- Gives a small indoor robot car its grip; the car steers by skidding, so the tyre also scrubs sideways.
- Rim: 25 mm wide overall, with two seats 51 mm in diameter and 2.6 mm wide at its edges. Between them is a raised band, 52.4 mm across.
- The axle runs 32.5 mm above the floor.
- Datum for the side: the rim's middle plane. The gearbox begins 15.7 mm inward of it; its bolt heads stand 2.4 mm out, up to 25.4 mm from the axle.
- Load: 1.5 N in use, 38 N when someone leans on the car; about 1.2 N of scrub.
- Pupils fit it by hand, without glue.
- School floors and carpet, dry.
- Quantity: 20,000 a year.

Grip and fitting by hand both point to soft rubber, moulded and cured. Natural rubber stretches enough to strip off the mould's core and to go over the rim's band.

The axle height gives a diameter of 65 mm. The width is 26 mm, so the side wall stays 2.7 mm off the gearbox's face and clears its bolt heads. The beads are 49.5 mm across when free and are stretched by 3 % on the 51 mm seats. That tension holds the tyre, and the rim's band keeps the beads apart.

It is hollow between the beads, which saves rubber and lets the tread give a little. On the middle line the crown is 1.65 mm thick.

The tread has 25 rows of blocks in four lanes, with 1.8 mm grooves between the rows. The two sides are half a step apart, so a groove on one side meets a block on the other and the car rolls evenly.

The model, in FreeCAD:

```python
"""Tyre."""

import FreeCAD as App
import Part
from FreeCAD import Vector

TYRE_D, TYRE_W, TYRE_WALL = 65, 26, 1.8
TREAD_ROWS, TREAD_DEPTH, TREAD_GROOVE = 25, 0.6, 1.8
TREAD_LANES = (0.6, 5.9, 7.3, 11.8)  # edges of the middle and the shoulder blocks, from the tyre's middle
TREAD_SLANT = 3
CROWN, SIDEWALL_R = [(0.4, 5), (1.3, 9), (2.3, 11.5)], 28.8  # fall of the tread, and where
RIM_D = 51
RIM_W = 25
BEAD_W = 2.6
BEAD_GRIP = 1.5  # the tyre is stretched on, and its beads are drawn at their free size

AXIS = Vector(0, 0, 1)


def profile(corners, curve):
    """A face in the XZ plane, from (r, z) points: straight lines closed by a spline."""
    spline = Part.BSplineCurve()
    spline.interpolate([Vector(r, 0, z) for r, z in curve])
    lines = Part.makePolygon([Vector(r, 0, z) for r, z in corners])
    return Part.Face(Part.Wire(lines.Edges + [spline.toShape()]))


def tyre_section(less=0.0):
    """The solid section about the tyre's middle plane, with the tread taken down by less."""
    crown, side, seat = TYRE_D / 2 - less, TYRE_W / 2, (RIM_D - BEAD_GRIP) / 2
    bead = [(seat, side - 1.4), (RIM_D / 2 + 0.5, side), (SIDEWALL_R, side)]
    tread = [(crown - drop, z) for drop, z in CROWN]
    return profile(
        [(r, -z) for r, z in bead[::-1]] + bead,
        [(SIDEWALL_R, -side)] + [(r, -z) for r, z in tread[::-1]] + [(crown, 0)] + tread + [(SIDEWALL_R, side)],
    )


def tyre_room():
    """The hollow between the beads."""
    bead, inner = RIM_W / 2 - BEAD_W, TYRE_D / 2 - TREAD_DEPTH - TYRE_WALL
    return profile(
        [(inner - 2.8, -bead), (RIM_D / 2 - 1, -bead), (RIM_D / 2 - 1, bead), (inner - 2.8, bead)],
        [(inner - 2.8, -bead), (inner - 1, 2.4 - bead), (inner, 0), (inner - 1, bead - 2.4), (inner - 2.8, bead)],
    )


step = 360 / TREAD_ROWS
a, b, c, d = TREAD_LANES
side = TYRE_W / 2

# four raised lanes on the carcass: the tread is taken down between and beside them
carcass = tyre_section(TREAD_DEPTH + 0.15)
gaps = []
for near, far in ((-side, -d), (-c, -b), (-a, a), (b, c), (d, side)):
    r0, r1 = SIDEWALL_R, SIDEWALL_R + TYRE_D / 4
    corners = [Vector(r0, 0, near), Vector(r1, 0, near), Vector(r1, 0, far), Vector(r0, 0, far)]
    strip = Part.Face(Part.makePolygon(corners + corners[:1]))
    gaps += strip.cut(carcass).Faces
section = tyre_section().cut(gaps).cut(tyre_room()).Faces[0]

# one row: slanted in the middle, square on the shoulders, the two sides half a step apart
floor = tyre_section(TREAD_DEPTH - 0.1).revolve(Vector(0, 0, 0), AXIS, 360)
half = TREAD_GROOVE / 2
x0 = RIM_D / 2 + 2
grooves = []
for s, turn in ((1, 12.25 * step), (-1, 12.75 * step)):
    for z0, z1, y0, y1 in ((a - 0.3, b + 0.3, -TREAD_SLANT, 0), (c - 0.3, d + 0.2, 1, 1)):
        corners = [
            Vector(x0, y0 - half, s * z0),
            Vector(x0, y0 + half, s * z0),
            Vector(x0, y1 + half, s * z1),
            Vector(x0, y1 - half, s * z1),
        ]
        groove = Part.Face(Part.makePolygon(corners + corners[:1])).extrude(Vector(TYRE_D / 4, 0, 0))
        groove.rotate(Vector(0, 0, 0), AXIS, turn)
        grooves += groove.cut(floor).Solids

tyre = section.revolve(Vector(0, 0, 0), AXIS, 360)
tyre = tyre.cut([g.rotated(Vector(0, 0, 0), AXIS, i * step) for i in range(TREAD_ROWS) for g in grooves])

result = tyre
Part.show(result)
```
